This is the right foot plate of a 3 kg walking robot, made four times a year. The datum is the point on its underside below the ankle axis; the robot's centre plane lies 34 mm to the left, and the foot should stay at least 10 mm away from it. Above sits a fork with a flat web, 20 mm across the foot and 37 mm along it between its folds, fixed by four M2.5 screws at ±5.7 mm across and ±14.3 mm along; the ankle reaches 62 mm behind the datum. A flat rubber pad is glued underneath. The robot lands with up to 90 N, at worst on the outer edge.

The foot wants as much ground as it can get without striking the other one. It is 65 mm wide and set 10 mm outward, so its inner edge stays 11.5 mm from the centre plane. It is 110 mm long and set 11 mm back, which brings the heel to 66 mm, under the whole ankle.

To be stiff and light it is a shallow tray, milled from 6061: a 2 mm floor with a 2 mm rim, 10 mm high in all. 90 N on the outer edge acts 32.5 mm from the fork's web. The web holds only 37 mm of the foot's length and the end rims stand clear of it, so they are not counted on there. That 37 mm strip of floor can carry the whole moment of 2.9 N m alone at 118 MPa, well below the 240 MPa or so at which 6061-T6 yields. The rim spreads the load; a plain 2 mm plate would bend more.

The four screws are countersunk from below. Their heads are about 1.6 mm deep, so they lie flush in the floor and the pad stays flat. The rim has twelve 4 mm holes, four in each side and two in each end.

CAD program (CadQuery, mm):

```python
"""Sole mirrored."""

import math
import cadquery as cq

M25_CLEAR = 2.7
M25_SINK = 5.6
HORN_R = 8
SOLE_L, SOLE_W, SOLE_H, SOLE_FLOOR, SOLE_RIM = 110, 65, 10, 2, 2
SOLE_OUT, SOLE_BACK = 10, 11  # its middle, from the ankle
RIM_HOLE_D, RIM_HOLE_Z = 4, 6
RIM_SIDE_HOLES, RIM_END_HOLES = (-42, -14, 14, 42), (-21, 21)
YAW_Y = 20  # with HORN_R it places the fork's screws, 20 - 5.7 = 14.3 before and behind the ankle


def on_horn(*angles):
    return [(HORN_R * math.cos(math.radians(a)), HORN_R * math.sin(math.radians(a))) for a in angles]


WEB_SCREWS = [(x, way * (YAW_Y + y)) for x, y in on_horn(225, 315) for way in (-1, 1)]


def make_sole():
    """The left one; its origin lies under the ankle."""
    sole = (
        cq.Workplane("XY")
        .box(SOLE_W, SOLE_L, SOLE_H, centered=(True, True, False))
        .edges("|Z")
        .fillet(3)
        .translate((SOLE_OUT, SOLE_BACK, 0))
    )
    pocket = (
        cq.Workplane("XY")
        .box(SOLE_W - 2 * SOLE_RIM, SOLE_L - 2 * SOLE_RIM, SOLE_H, centered=(True, True, False))
        .edges("|Z")
        .fillet(3.5)
        .translate((SOLE_OUT, SOLE_BACK, SOLE_FLOOR))
    )
    side_holes = (
        cq.Workplane("YZ")
        .pushPoints([(SOLE_BACK + y, RIM_HOLE_Z) for y in RIM_SIDE_HOLES])
        .circle(RIM_HOLE_D / 2)
        .extrude(SOLE_W, both=True)
    )
    end_holes = (
        cq.Workplane("XZ")
        .pushPoints([(SOLE_OUT + x, RIM_HOLE_Z) for x in RIM_END_HOLES])
        .circle(RIM_HOLE_D / 2)
        .extrude(SOLE_L, both=True)
    )
    return (
        sole.cut(pocket)
        .cut(side_holes)
        .cut(end_holes)
        .faces("<Z")
        .workplane(origin=(0, 0, 0))
        .pushPoints(WEB_SCREWS)
        .cskHole(M25_CLEAR, M25_SINK, 90)
    )


result = make_sole().mirror("YZ")
```
